A field robot's portal stands on two posts, one over each pair of wheels. This is the right-hand one, facing forward. Heights are from its foot; sideways positions are from its centreline.

- Stand on a flat 200 × 140 mm foot plate.
- Meet a horizontal top beam, 120 mm deep and 60 mm wide, at a 45° corner; the beam's centreline is at 1080 mm.
- Carry, on the front face, an arm 120 mm high and 60 mm wide from height 0, and a 50 mm brace at 990 mm, both centred 30 mm inboard.
- Let four 12 to 14 mm power cables out of the rear face at height 60, 30 mm outboard, through a grommet for a 40 mm hole.
- Let two 7 mm cables out at height 1030, 40 mm outboard, through a grommet for a 25 mm hole.
- Hold a cable duct by M6 screws at heights 200 and 540, 40 mm outboard.
- Withstand 2 kN sideways at soil level, 1260 mm below the foot.
- Outdoors; 2 a year.

The post has to be a beam and a cable duct at once, so I use hollow section: S355 tube, 120 × 60 × 3, sawn and drilled. It matches the top beam's outline, and equal 45° mitres close the corner without an end plate. The long outboard edge is 1140 mm and the inboard edge 1020.

The 120 mm side lies across the machine, where the push bends it. I count on the top beam alone to hold the post, so the bending grows with height and the weakest place is the 25 mm cable hole, 1030 mm above the foot. There the stress is 2000 N × 2290 mm / 27 800 mm³ = 165 N/mm², less than half the 355 yield. At the 40 mm hole, 60 mm above the foot, it is 2000 N × 1320 mm / 27 400 mm³ = 96 N/mm².

All holes go through the rear wall only, which leaves the front whole for arm and brace. The 40 and 25 mm holes take the grommets. Two 9 mm holes take M6 rivet nuts, because a 3 mm wall holds too little thread.

The part in OpenSCAD (millimetres):

```openscad
/* Near post. */

$fn = 96;
eps = 0.01;

WALL = 3;
DEEP = 120;
SLIM = 60;
RIVET_HOLE = 9;
GANTRY_TOP = 2400;
POST_FOOT = 1260;
TOP_Z = GANTRY_TOP - DEEP / 2;
POST_LENGTH = TOP_Z - POST_FOOT;
POST_END = 45;
WAY_HOLE = 25;
LOOM_HOLE = 40;
LOOM_X = 30;
POWER_WAY_Z = 1320;
TRUNK_WAY_Z = 2290;
POST_SCREW_X = 40;
POST_SCREW_Z = [1460, 1800];

module rounded_rectangle(w, h, r) {
    offset(r = r)
        square([w - 2 * r, h - 2 * r], center = true);
}

// A length of hollow section, square at the foot and mitred at the top.
module sawn(w, h, wall, length, end) {
    rise = w * tan(end);
    intersection() {
        linear_extrude(length + rise)
            difference() {
                rounded_rectangle(w, h, 2 * wall);
                rounded_rectangle(w - 2 * wall, h - 2 * wall, wall);
            }
        rotate([90, 0, 0])
            linear_extrude(2 * h, center = true)
                polygon([[-w, -1], [w, -1], [w, length + rise], [-w, length - rise]]);
    }
}

// A hole along +y from its mouth.
module drill(d, depth, mouth) {
    translate(mouth)
        rotate([-90, 0, 0])
            translate([0, 0, -eps])
                cylinder(d = d, h = depth + eps);
}

difference() {
    sawn(DEEP, SLIM, WALL, POST_LENGTH, POST_END);
    for (z = POST_SCREW_Z)
        drill(RIVET_HOLE, 5, [POST_SCREW_X, -SLIM / 2, z - POST_FOOT]);
    drill(LOOM_HOLE, 5, [LOOM_X, -SLIM / 2, POWER_WAY_Z - POST_FOOT]);
    drill(WAY_HOLE, 5, [POST_SCREW_X, -SLIM / 2, TRUNK_WAY_Z - POST_FOOT]);
}
```
